- Job: carry and guide a vise's moving jaw, and cover the screw inside it.
- Datum: x = 0 where the jaws meet, vise shut, positive into the fixed body.
- Jaw socket: 44.00 mm bore, x = -50 to -3.5; the joint is a press fit.
- Dowels at x = -37, square to the axis: 10 m6 above, 12 m6 below.
- Body bore: 45.00 mm from x = 8 to 144.5, then a 46 mm chamber ending in a wall at x = 198.5.
- Inside: a fixed nut tube, 28 mm diameter, from x = 0 to the wall.
- Anti-roll key fixed in the body at x = 38: 8 mm wide, about 19 mm long, its tip 20 mm below the axis.
- Travel 127 mm outward; beyond that the jaw must pull right out.
- Load: 29.4 kN on the jaw, 97 mm above the axis.
- Greased; filings about.
- 20,000 a year.

The tipping moment is 29.4 kN x 97 mm = 2,852 N m, and the nut tube needs room inside. Heavy 42CrMo4 tube at 30 HRC, yielding near 750 MPa, is turned to 44.9 mm outside and 30 mm inside. That leaves 0.1 mm of play in the bore and 1 mm all round the nut. With the keyway cut, the stress is about 432 MPa.

The tube ends 1 mm short of the chamber's wall, the longest that fits, so 61.5 mm still bears in the bore at full travel. The jaw end is 44.06 mm, for 0.06 mm of interference, with a tapered lead.

The keyway is 8.1 mm wide. Its floor lies 19.5 mm from the axis, which leaves 4.5 mm of wall and keeps filings off the screw. It runs out at the rear end, so that the jaw can be drawn out, and flares there over 3 mm to find the key again. Both dowel holes lie in the keyway's plane, so one set-up mills the keyway and drills both holes, which are reamed later together with the jaw.

The part in FreeCAD (millimetres):

```python
"""Slide. Its z is the brief's x, from the same zero; the keyway lies on the +x side, which is the underside."""

import FreeCAD as App
import Part
from FreeCAD import Vector

BORE_D = 45
CHAMBER_END = 198.5
HUB_X = 3.5
SOCKET_D = 44
SOCKET_X = 50
SLIDE_D, SLIDE_SEAT_D, SLIDE_BORE, SLIDE_END = BORE_D - 0.1, SOCKET_D + 0.06, 30, CHAMBER_END - 1  # bore and length
DOWEL_X = 37
UPPER_D = 10
LOWER_D = 12
DOWEL_TIGHT = 0.02
KEY_X = 38
KEY_W = 8
KEYWAY_W, KEYWAY_Z, KEYWAY_X, KEYWAY_LEAD, KEYWAY_FLARE = KEY_W + 0.1, -19.5, KEY_X - 12, 3, 1


def turned(*points):
    """Revolves an outline of (radius, z) about z."""
    outline = [Vector(radius, 0, z) for radius, z in points]
    face = Part.Face(Part.makePolygon(outline + outline[:1]))
    return face.revolve(Vector(0, 0, 0), Vector(0, 0, 1), 360)


seat, r, inner = SLIDE_SEAT_D / 2, SLIDE_D / 2, SLIDE_BORE / 2
slide = turned((inner, -SOCKET_X), (seat - 0.7, -SOCKET_X), (seat, 2 - SOCKET_X), (seat, -HUB_X), (r, 1 - HUB_X),
               (r, SLIDE_END - 1), (r - 1, SLIDE_END), (inner, SLIDE_END))

half = KEYWAY_W / 2
floor = -KEYWAY_Z
keyway_end = Part.Arc(
    Vector(floor, -half, KEYWAY_X),
    Vector(floor, 0, KEYWAY_X - half),
    Vector(floor, half, KEYWAY_X),
).toShape()
keyway_sides = Part.makePolygon([
    Vector(floor, half, KEYWAY_X),
    Vector(floor, half, SLIDE_END - KEYWAY_LEAD),
    Vector(floor, half + KEYWAY_FLARE, SLIDE_END),  # a lead-in for the key
    Vector(floor, -half - KEYWAY_FLARE, SLIDE_END),
    Vector(floor, -half, SLIDE_END - KEYWAY_LEAD),
    Vector(floor, -half, KEYWAY_X),
])
keyway = Part.Face(Part.Wire([keyway_end] + keyway_sides.Edges)).extrude(Vector(5, 0, 0))

dowels = Vector(0, 0, -DOWEL_X)
upper = Part.makeCylinder((UPPER_D - DOWEL_TIGHT) / 2, r, dowels, Vector(-1, 0, 0))
lower = Part.makeCylinder((LOWER_D - DOWEL_TIGHT) / 2, r, dowels, Vector(1, 0, 0))

result = slide.cut(keyway).cut(upper).cut(lower)
Part.show(result)
```
